Five servos in a plastic box pull the fingers of a hand exoskeleton, and one bed must hold them and the ends of their cord sheaths. Each servo has a 40.4 x 20 mm case, 26.7 mm deep under its ears, with ear holes on 49.5 x 10 mm. A regulator, 42 x 24 mm with holes 49 mm apart, sits with them. Measure from the inner face of the box's side wall, the sheaths' middle line and the posts' tops. Four M3 posts stand 16.4 mm in at ±42 mm, and 104.4 mm in at ±44 mm; the floor is 20.4 mm below. Five M5 sheath screws come through the wall 11.5 mm apart, at heights of 32 and 24 mm in turn, the outermost at 32. Each cord pulls up to 113 N, and the thin box must carry none of it. A cord guide turns the cords into the sheaths; it needs a seat at a height of 38 mm, with two 2.9 mm screws from above, 5 mm in at ±31 mm. The room is 134.8 x 115 mm, less two posts for the lid, 8.5 mm thick, which stand 8.9 and 125.9 mm in at +51.5 mm. Twenty a year.

All five cords together pull with 5 x 113 = 565 N between servos and sheaths. I close that loop in the bed itself: a bulkhead 10 mm thick and 30 mm high lies against the box's wall and takes the sheath screws in M5 inserts.

The pull acts about 21 mm above the plate's top, which is 24 mm above the middle of the ribbed section, so it bends the bed with 565 x 0.024 = 14 N m. The 3 mm plate would fold under that. Two ribs, 4.5 mm thick, run between the servos and grow to 29 mm deep toward the bulkhead, where they end in solid blocks.

The servos stand in rows of three and two, with the regulator in the gap of the shorter row. Rails 8 mm deep under the ears give the screws 7 mm of thread.

Force goes round the corner from plate to bulkhead, so layers that peel apart would be the weak spot. Sintered PA12, built on edge, is nearly as strong every way.

The part in build123d (millimetres):

```python
"""Servo bed. Holds the finger servos in groups of three and two, and the sheaths' screws (the adjusters), so that no cord pulls on the box.
x = 0 lies 67.4 from the inner face of the side wall, y = 35 on the sheaths' middle line, and z = 0 on the plate's top, 8 above the posts' tops"""

from functools import cache
from build123d import *

DOWN = (Align.CENTER, Align.CENTER, Align.MAX)
LEAD_IN = 0.3
M3_CLEAR = 3.4
M3_SINK = 6.8
TAPPING_PILOT = 2.3  # for 2.9 thread-forming screws
SERVO_L = 40.4
SERVO_W = 20
SERVO_HOLES = (49.5, 10)
SERVO_MID = -10.1  # middle of the case from the output
BOX_W = 138
BOX_WALL = 1.6
POST_D = 8.5
BED_Z, BED_T, BED_RAIL, BED_Y = 30, 3, (7, 8), 35
BED_OUTLINE = ((-65, -16.5), (56, -16.5), (56, 79), (48.5, 86.5), (-42, 86.5), (-51.5, 77), (-65, 77))
BED_SCREWS = [(x, BED_Y + side * y) for x, y in ((-37, 44), (51, 42)) for side in (-1, 1)]
BED_RIB_T, BED_RIB_PITCH, BED_RIB_END = 4.5, 30, (19.5, 14)  # the ribs carry the cords' pull, and end in a block so long and wide under the bulkhead
BED_WINDOWS = ((-37, BED_Y, 36, 19), *[(24, BED_Y + side * 22.5, 38, 5) for side in (-1, 1)])  # middle and size
BED_RIB = ((-64, -8), (-40, -12), (0, -12), (12, -18), (50, -18), (66, -8), (66, 11), (12, 11), (0, 5), (-64, 5))
BULKHEAD_X, BULKHEAD_T, BULKHEAD_W, BULKHEAD_H, BULKHEAD_KNEE = BOX_W / 2 - BOX_WALL, 10, 70, 30, 11
SERVO_AT = {name: (x, BED_Y + y) for name, x, y in (("thumb", 9, 39), ("index", -47, 29), ("middle", 9, 0), ("ring", -47, -29), ("little", 9, -39))}
CORD_GUIDE_SCREWS = [(BULKHEAD_X - BULKHEAD_T / 2, BED_Y + side * 31) for side in (-1, 1)]
ADJUSTERS = [(BED_Y + 11.5 * (2 - k), 46 if k % 2 else 54) for k in range(5)]  # y, and z from the box's underside, which lies BED_Z below the plate's top
ADJUSTER_THREAD = 5
ADJUSTER_CLEAR = 5.5
ADJUSTER_INSERT_L = 6
REGULATOR_HOLES = 49
REGULATOR_AT = (-37, BED_Y)


def spot(place, x=0, y=0):
    """Where a point of a placed frame lies, in plan."""
    point = (place * Pos(x, y)).position
    return point.X, point.Y


EAR_HOLES = [Pos(SERVO_MID, 0) * at for at in GridLocations(*SERVO_HOLES, 2, 2).locations]
SERVO_PLACES = {name: Pos(*at, BED_Z) * Rot(0, 0, 180) for name, at in SERVO_AT.items()}


def side_wall(y, z):
    """A frame on the outside of the box's sheath wall, z outward."""
    return Pos(BOX_W / 2, y, z) * Rot(0, 90, 0)


@cache
def bore(d, depth, lead=LEAD_IN):
    """A hole down from z = 0, with a chamfered mouth."""
    with BuildPart() as hole:
        with BuildSketch(Plane.XZ):
            Polygon((0, 0), (0, -depth), (d / 2, -depth), (d / 2, -lead), (d / 2 + lead, 0), align=None)
        revolve(axis=Axis.Z)
    return hole.part


@cache
def sunk_hole(depth, d=M3_CLEAR):
    """Clearance for a countersunk M3 screw, down from z = 0."""
    return bore(d, depth, (M3_SINK - d) / 2)


EAR_PILOTS = [spot(place * hole) for place in SERVO_PLACES.values() for hole in EAR_HOLES]
REGULATOR_PILOTS = [(REGULATOR_AT[0] + side * REGULATOR_HOLES / 2, REGULATOR_AT[1]) for side in (-1, 1)]

inner = BULKHEAD_X - BULKHEAD_T
with BuildPart() as bed:
    with BuildSketch() as outline:
        Polygon(*BED_OUTLINE, align=None)
        fillet(outline.vertices(), 2)
    extrude(amount=-BED_T)
    with BuildSketch():
        for x in sorted({round(x, 2) for x, y in EAR_PILOTS}):  # a rail under each row of ears
            ys = [y for row, y in EAR_PILOTS if abs(row - x) < 0.1]
            with Locations((x, BED_Y)):
                RectangleRounded(BED_RAIL[0], max(ys) - min(ys) + BED_RAIL[0], 2)
        with Locations(*BED_SCREWS):
            Circle(POST_D / 2)
    extrude(amount=-BED_RAIL[1])
    with BuildSketch(*[Plane.XZ.offset(side * BED_RIB_PITCH / 2 - BED_Y) for side in (-1, 1)]):
        Polygon(*BED_RIB, align=None)
    extrude(amount=BED_RIB_T / 2, both=True)
    with Locations(*[(BULKHEAD_X, BED_Y + side * BED_RIB_PITCH / 2) for side in (-1, 1)]):
        Box(*BED_RIB_END, BULKHEAD_KNEE, align=(Align.MAX, Align.CENTER, Align.MIN))
    with BuildSketch(Plane.XZ.offset(-BED_Y)):  # the bulkhead lies against the box's wall
        Polygon((inner - 2, -BED_T), (BULKHEAD_X, -BED_T), (BULKHEAD_X, BULKHEAD_H), (inner, BULKHEAD_H), (inner, BULKHEAD_KNEE),
                (inner + BULKHEAD_T / 2, BULKHEAD_KNEE / 2), (inner + BULKHEAD_T / 2, 0), (inner - 2, 0), align=None)
    extrude(amount=BULKHEAD_W / 2, both=True)
    with Locations(*[Pos(-BOX_WALL, 0, -BED_Z) * side_wall(*at) for at in ADJUSTERS]):
        add(bore(ADJUSTER_THREAD + 1, ADJUSTER_INSERT_L), mode=Mode.SUBTRACT)
        Cylinder(ADJUSTER_CLEAR / 2, BULKHEAD_T, align=DOWN, mode=Mode.SUBTRACT)
    with Locations(*[(x, y, BULKHEAD_H) for x, y in CORD_GUIDE_SCREWS]):
        add(bore(TAPPING_PILOT, BED_RAIL[1]), mode=Mode.SUBTRACT)
    with BuildSketch():
        with Locations(*[Pos(0, 0, -BED_Z) * place for place in SERVO_PLACES.values()]):
            with Locations((SERVO_MID, 0)):
                Rectangle(SERVO_L + 0.5, SERVO_W + 0.5)
            with Locations((SERVO_MID + SERVO_L / 2, 0)):
                Rectangle(5, 4.6)  # lets the lead through
        with Locations(*EAR_PILOTS, *REGULATOR_PILOTS):
            Circle(TAPPING_PILOT / 2)
        for x, y, *size in BED_WINDOWS:
            with Locations((x, y)):
                RectangleRounded(*size, 2)
    extrude(amount=-BED_RAIL[1], mode=Mode.SUBTRACT)
    with Locations(*BED_SCREWS):
        add(sunk_hole(BED_RAIL[1]), mode=Mode.SUBTRACT)

result = bed.part
```
